This is the lowest shelf in the chamber of a vacuum drying oven. It rests on two rails and comes out for cleaning.

- Rails: angles with upright legs 296 mm apart and ledges reaching 14 mm in from them; the corner between is R2. They are 260 long and end 11 mm short of the chamber's back.
- The shelf's top has to lie 31 mm above the ledges. Two strips 1.5 mm above that keep it level when it is drawn out.
- From the back to the door's gasket there are 293 mm.
- It carries 5 kg of dishes on a 250 mm square. The tray above leaves 29 mm for dishes 25 high, so sag matters little below 2 mm.
- Heat comes from the chamber's walls, in a vacuum, and should spread evenly under the dishes.
- Samples give off water only. Setting up to 100 °C.
- Make 2,000 a year.

One sheet folded down at both sides gives the 31 mm of height without any joint. I use 2 mm aluminium 5052, laser cut and folded: it spreads heat far better than stainless steel, and bears water vapour bare.

The shelf is 291 wide. The flat parts of the ledges begin 2 mm inside the rails' legs, 292 apart, so with the shelf in the middle both feet stand on the flat and not in the corner. It is 282 deep, which leaves 11 mm to the gasket.

With 49 N spread over the span of 289 mm, the top sags 5 x 49 x 289³ / (384 x 70,000 x 188) = 1.2 mm. Sheet of 1.5 mm would sag 2.4 times as much, about 2.8, which is too far. The folded sides also stiffen the shelf from front to back, where it overhangs the rails by 11 mm at each end.

The model, in OpenSCAD:

```openscad
// Low shelf. It has no tray, and slides in the lowest rails.

$fn = 96;

SHELF_T = 2;
SHELF_PITCH = 31;
SHELF_D = 282;
LOW_SHELF_W = 291;

eps = 0.01;

// Arch with rounded top corners, its top at y = 0.
module arch(width, height, r) {
    hull() {
        for (x = [-1, 1])
            translate([x * (width / 2 - r), -r])
                circle(r);
        translate([-width / 2, -height])
            square([width, height - r]);
    }
}

// Section of folded sheet, inner radius t. Width and height are over the outer faces.
module bent(t, width, height) {
    difference() {
        arch(width, height, 2 * t);
        translate([0, -t])
            arch(width - 2 * t, height - t + eps, t);
    }
}

wide = LOW_SHELF_W;

rotate([90, 0, 0])
    linear_extrude(SHELF_D, center = true)
        bent(SHELF_T, wide, SHELF_PITCH);
```
